This is the start button in the middle of the robot's top, the one piece that every owner touches daily. It glows: lights on the board below must shine through a symbol in its face.

Heights are from the floor, on the button's axis. The glossy panel round it has a 34.8 mm hole and lies from 79.6 to 81.6 mm. Under it, a deck has a recess 38.2 mm across with its floor at 77.5 mm, and a 30 mm hole through that. The switch's soft buffer ends at 66.6 mm, with a spigot 2.7 mm thick and 2.5 mm long on top. A guard at 70 to 72 mm leaves a 7 mm hole for whatever reaches down.

The switch clicks at 1.6 N after 0.25 mm. The buffer gives another 0.55 mm at 20 N, which is all the switch may see. Thumbs press with up to 100 N. We make 500,000 a year.

Light has to come through, so I mould the button in translucent polycarbonate. A pale lacquer covers it, and the symbol is lasered out.

The cap is 34 mm across, 0.4 mm clear of the panel all round, and stands 1 mm proud so that a thumb finds it. Its top is 1.8 mm thick. A flange of 37.1 mm traps it under the panel, so it needs no fastener.

The flange alone can't protect the switch. At rest it has 0.3 mm to the panel and 0.8 mm to the recess's floor. The switch and its buffer use up those 0.8 mm at 20 N. With no other stop, the flange would land then, and the deck would take most of the other 80 N. But it holds only the rim: under a thumb in the middle, the 1.8 mm top would bow by at least 0.17 mm over its 31 mm span and push the stem on. The switch would then see 26 N or more, not 20 N.

The deck would sag too. It is 3.2 mm thick and spans 85 mm or more, so it would give at least 0.3 mm, which would put some 10 N more on the switch. A thicker top would not cure that.

So the stem has a stop of its own: four ribs along it, from the top down to 72.6 mm, 0.9 mm thick at the foot and 13 mm across. They land on the guard after 0.6 mm. By then the click has come, after 0.3 mm, and the buffer has given 0.35 mm, which is 13 N on the switch. The other 87 N squeeze ribs and sleeve by less than 0.05 mm, which adds under 2 N. For these ribs I ask the guard's designer for a closed ring round its hole, 14 mm across, on a sleeve with an 11 mm bore that stands on the board round the switch. I ask the chassis's designer for a boss under the board there, also 14 mm across. A thumb's load in the middle then reaches the chassis without the deck. Measure the switch's load in a whole robot at 100 N.

A 5.4 mm stem reaches down to 66.6 mm, through the guard's hole. Its bore, 2.5 mm at the mouth, grips the buffer's spigot.

That soft grip alone would let the round button turn, and its symbol with it. So a tab stands under the flange, toward the robot's front: 3 mm wide, 1.4 mm thick and 2 mm long, in line with the cap's wall. I ask the deck's designer for a notch there, right through the edge of the 30 mm hole, 4 mm wide and 3 mm deep. It leaves the tab 0.5 mm on each side, more than the cap's 0.4 mm to the panel, so the cap keeps its play and the symbol turns by some 3 degrees at most.

The model, in FreeCAD:

```python
"""Main button."""

import math
import FreeCAD as App
import Part
from FreeCAD import Vector

DEEP_DRAFT = 0.6  # tall hidden walls
COVER_Z = 78  # top of the inner cover's deck
TOP_UNDER = 79.6  # underside of plate and panel
BUTTON_Z = 82.6
MAIN_BUTTON_D = 34
BOARD_Z, BOARD_T = 57.5, 1.6
BOARD_TOP = BOARD_Z + BOARD_T
SWITCH_TOP = BOARD_TOP + 5
BUTTON_PLAY = 0.3
BUFFER_T = 2.5  # soft, between stem and switch: it passes on 13 N by the time the ribs land
GUARD_Z, GUARD_T = 70, 2
RIB_FOOT = GUARD_Z + GUARD_T + 0.6  # the ribs land on the guard after the click


def slope(height, draft=DEEP_DRAFT):
    return height * math.tan(math.radians(draft))


def spun(profile):
    """A profile of (radius, z), turned about z."""
    points = [Vector(r, 0, z) for r, z in profile]
    face = Part.Face(Part.makePolygon(points + points[:1]))
    return face.revolve(Vector(0, 0, 0), Vector(0, 0, 1), 360)


def block(x0, x1, y0, y1, foot, root):
    """It has these sides at its foot, and widens toward its root."""
    s = slope(root - foot)
    # a wedge tapers along y, so it is turned upright
    wedge = Part.makeWedge(x0, foot, -y1, -y1 - s, x0 - s, x1, root, -y0, -y0 + s, x1 + s)
    return wedge.rotated(Vector(0, 0, 0), Vector(1, 0, 0), 90)


BUTTON_FOOT = COVER_Z + BUTTON_PLAY
STEM_FOOT = SWITCH_TOP + BUFFER_T
d = MAIN_BUTTON_D

cap = spun([(0, BUTTON_Z), (d / 2 - 0.6, BUTTON_Z), (d / 2 - 0.05, BUTTON_Z - 0.5), (d / 2, TOP_UNDER - BUTTON_PLAY), (d / 2 + 1.5, TOP_UNDER - BUTTON_PLAY), (d / 2 + 1.55, BUTTON_FOOT),
            (d / 2 - 1.4, BUTTON_FOOT), (d / 2 - 1.5, BUTTON_Z - 1.8), (0, BUTTON_Z - 1.8)])

height = BUTTON_Z - 1 - STEM_FOOT
stem = Part.makeCone(5.4 / 2, 5.4 / 2 + slope(height), height, Vector(0, 0, STEM_FOOT))

# four ribs along the stem, which spare the switch
ribs = [block(-x, x, -y, y, RIB_FOOT, BUTTON_Z - 1) for x, y in ((6.5, 0.45), (0.45, 6.5))]

# a tab in the deck's notch keeps the symbol upright
tab = block(d / 2 - 1.35, d / 2 + 0.05, -1.5, 1.5, BUTTON_FOOT - 2, BUTTON_FOOT + 0.5)

depth = BUTTON_Z - 1.8 - STEM_FOOT
hole = Part.makeCone(2.2 / 2 + slope(depth), 2.2 / 2, depth, Vector(0, 0, STEM_FOOT))

result = cap.multiFuse([stem, *ribs, tab]).removeSplitter().cut(hole).removeSplitter()
Part.show(result)
```
